- Holds the relay lens and limits the beam between an LED lamp block and a microscope's filter turret.
- Datum: the joint between housing and lamp block. Both have a 32 mm bore on the beam axis, running 10 mm forward through the housing's wall and 6 mm back into the block.
- The tube must also line the two bores up with each other. It is glued into the block's bore, which keeps it from sliding forward.
- Relay lens: 25 mm across, 3.5 mm thick in its mount, rear face 15 mm ahead of the joint. It goes in from the front under an M29 x 0.5 ring, 3 mm thick.
- The beam must be limited to 16 mm at the rear end and pass freely from there to the lens.
- Filter cubes swing past 25.5 mm ahead of the joint.
- No mechanical load beyond the lamp block's alignment; 5 to 30 °C. Yearly need: 200.

Lens, stop and alignment can share one round part, so I turn it from 6061-T6, with the lens seat concentric to the outside.

The outside is 31.96 mm, which leaves 0.02 mm of radial play in the 32 mm bores. Because the tube fills both bores, it centres the lamp block on the housing without further pins. Chamfers at both ends help it in.

It is 27.5 mm long: 6 mm in the block, 10 mm through the wall and 11.5 mm beyond, where it carries the lens. The front end stays 4 mm clear of the swinging cubes.

The lens rests on a shoulder 6.5 mm inside the front end, so its 3 mm ring finishes flush. Around the thread about 1.5 mm of wall remains. Behind the lens the bore is 22 mm, wider than the beam, and ends in a 1.5 mm thick wall with the 16 mm opening that forms the stop.

The model, in CadQuery:

```python
"""Lens tube. Origin at the centre of its front end, 21.5 mm ahead of the joint; +Z points forward, to the turret."""

import cadquery as cq

CLEAR_D = 22
FILTER_D = 25
FILTER_T = 3.5
RING_D = 29
RING_PITCH = 0.5
RING_T = 3
FILTER_SEAT = [(RING_D, RING_T + 0.5), (RING_D - RING_PITCH, RING_T + 1.5), (FILTER_D + 0.2, RING_T + FILTER_T)]  # thread, its core, the glass
TUBE_D = 32
TUBE_L = 27.5
STOP_D = 16
STOP_T = 1.5

TUBE_R = TUBE_D / 2 - 0.02
TUBE = [(STOP_D / 2, -TUBE_L), (TUBE_R - 0.5, -TUBE_L), (TUBE_R, 0.5 - TUBE_L), (TUBE_R, -0.4), (TUBE_R - 0.4, 0), (STOP_D / 2, 0)]

tube = cq.Workplane("XZ").polyline(TUBE).close().revolve(360, (0, 0, 0), (0, 1, 0))

for d, depth in (*FILTER_SEAT, (CLEAR_D, TUBE_L - STOP_T)):
    tube = tube.faces(">Z").workplane(origin=(0, 0, 0)).hole(d, depth)

result = tube
```
